Front wall of a sealed vehicle box, 60 a year. It carries a swinging arm whose drive reacts up to 150 N m on the M5 pair at x 207. IP67, 10 g shocks, flush outside.

Datum: x from the middle, z from the floor's underside. Screws enter from outside:

- Floor edge: 14 M3, pitch 50, z 4.
- Top rail: 11 M3, pitch 62, z 395.
- Arm supports and stop: M5 at x 207, z 268/338, in a foot that spans z 225 to 347; M6 at x ±172, z 352/382.
- Latch keeper: M4, x 97, z 351/383.
- Resistor: M5, x 270/319, z 245/315.
- Harness clamp: M3, x -321/-290, z 281/316.
- Power case: M4, x -258.5/-159.5, z 13.5/63.
- Computer: M4, x -51/28, z 13.5/58/84.

Side walls cover the ends at x ±334 up to z 391, each with eight M4 at z 16 to 366, 4 mm behind the outer face. Above them, side rails reach x ±340 and z 400.

Everything heavy on this wall hangs from screws through one flat face, so a single plate does the job. It is laser-cut from 6061-T6, then drilled, countersunk and tapped in a jig, and anodised.

The side walls' M4 screws enter its edge. With 8 mm of plate, 2 mm of metal stays on each side of the thread. The deepest countersink, for M6, takes 3.7 mm and leaves 4.3 mm under the head. All heads sit flush. The wall's seams and the 51 screws through it are bedded on polysulphide sealant, which is not drawn; without it the box leaks.

The arm's 150 N m pulls on the farther M5 screw, 79 mm from the foot's top edge, with about 1.9 kN. This bends the plate: taken as a lone load in the middle of a plate supported at its edges, it gives about 85 MPa, and twice that at the hole. 6061-T6 yields at 240 MPa, so 8 mm holds.

The top 9 mm widens from 668 to 680 mm, so that the wall also closes the ends of the side rails. The outer face has two blind recesses, 10 mm across and 4 mm deep.

The model, in CadQuery:

```python
"""Front wall, drawn flat: x as in the brief, y up from the floor's underside (the brief's z), z outward from the inner face.
The rows of screws are placed in the box, where z is up."""

import cadquery as cq

SIDES = (1, -1)
PITCH = {4: 0.7}
CLEARANCE = {3: 3.4, 4: 4.5, 5: 5.5, 6: 6.6}
SUNK_HEAD = 2.24  # across, in thread diameters
WIDTH, RIM = 680, 400
END_WALL, SIDE_WALL, FLOOR = 8, 6, 8
IN_X = WIDTH / 2 - SIDE_WALL
RAIL_LIP = 9
END_RAIL_THICK = 10
DECK_PITCH = 62
SPARE_HOLES = [(260, 339), (260, 269)]
RIGHT_ARM_X = 166
RIGHT_ARM_THICK = 12
BRACKET_X = 172
SWING_BRACKET_THICK = 16
SWING_FACE = 21


def spaced(count, pitch, middle=0):
    return [middle + pitch * (k - (count - 1) / 2) for k in range(count)]


def grid(xs, ys):
    return [(x, y) for x in xs for y in ys]


SWING_SEAT_X = RIGHT_ARM_X + RIGHT_ARM_THICK + SWING_FACE

# Each row of screws: thread diameter, places
END_FLOOR_SCREWS = (3, grid(spaced(14, 50), [FLOOR / 2]))
END_RAIL_SCREWS = (3, grid(spaced(11, DECK_PITCH), [RIM - END_RAIL_THICK / 2]))
CORNER_SCREWS = (4, grid(spaced(8, 50, 191), [END_WALL / 2]))
CORNER_SCREW_LONG = 14
STOP_SCREWS = (6, grid(spaced(2, 2 * BRACKET_X), (352, 382)))
SWING_BRACKET_SCREWS = (5, grid([SWING_SEAT_X + SWING_BRACKET_THICK / 2], (268, 338)))
RESISTOR_SCREWS = (5, grid((270, 319), (245, 315)))
KEEPER_SCREWS = (4, grid([97], (351, 383)))
CLAMP_SCREWS = (3, grid((-321, -290), (281, 316)))
POWER_SCREWS = (4, grid(spaced(2, 99, -209), (13.5, 63)))
COMPUTER_SCREWS = (4, grid((-51, 28), (13.5, 58, 84)))
FRONT_ROWS = (STOP_SCREWS, SWING_BRACKET_SCREWS, RESISTOR_SCREWS, KEEPER_SCREWS, CLAMP_SCREWS, POWER_SCREWS, COMPUTER_SCREWS)

# The plate that front and rear wall share, with its edge screws.
step = RIM - RAIL_LIP
wall = (
    cq.Workplane("XY")
    .polyline([(-IN_X, 0), (IN_X, 0), (IN_X, step), (WIDTH / 2, step), (WIDTH / 2, RIM), (-WIDTH / 2, RIM), (-WIDTH / 2, step), (-IN_X, step)])
    .close()
    .extrude(END_WALL)
)

# Clearance holes, and countersinks
for d, places in (END_FLOOR_SCREWS, END_RAIL_SCREWS) + FRONT_ROWS:
    wall = (
        wall.faces(">Z")
        .workplane(origin=(0, 0, 0))
        .pushPoints(places)
        .cskHole(CLEARANCE[d], SUNK_HEAD * d, 90)
    )

# Threads for the corner screws, drilled past their tips
d, places = CORNER_SCREWS
thread_depth = CORNER_SCREW_LONG + round(3.5 * PITCH[d], 1)
for side in SIDES:
    seat = cq.Plane(origin=(side * WIDTH / 2, 0, 0), xDir=(0, 1, 0), normal=(side, 0, 0))
    wall = (
        wall.copyWorkplane(cq.Workplane(seat))
        .pushPoints([(y, side * z) for y, z in places])
        .hole(d, thread_depth)
    )

wall = wall.faces(">Z").workplane(origin=(0, 0, 0)).pushPoints(SPARE_HOLES).hole(10, 4)

result = wall
```
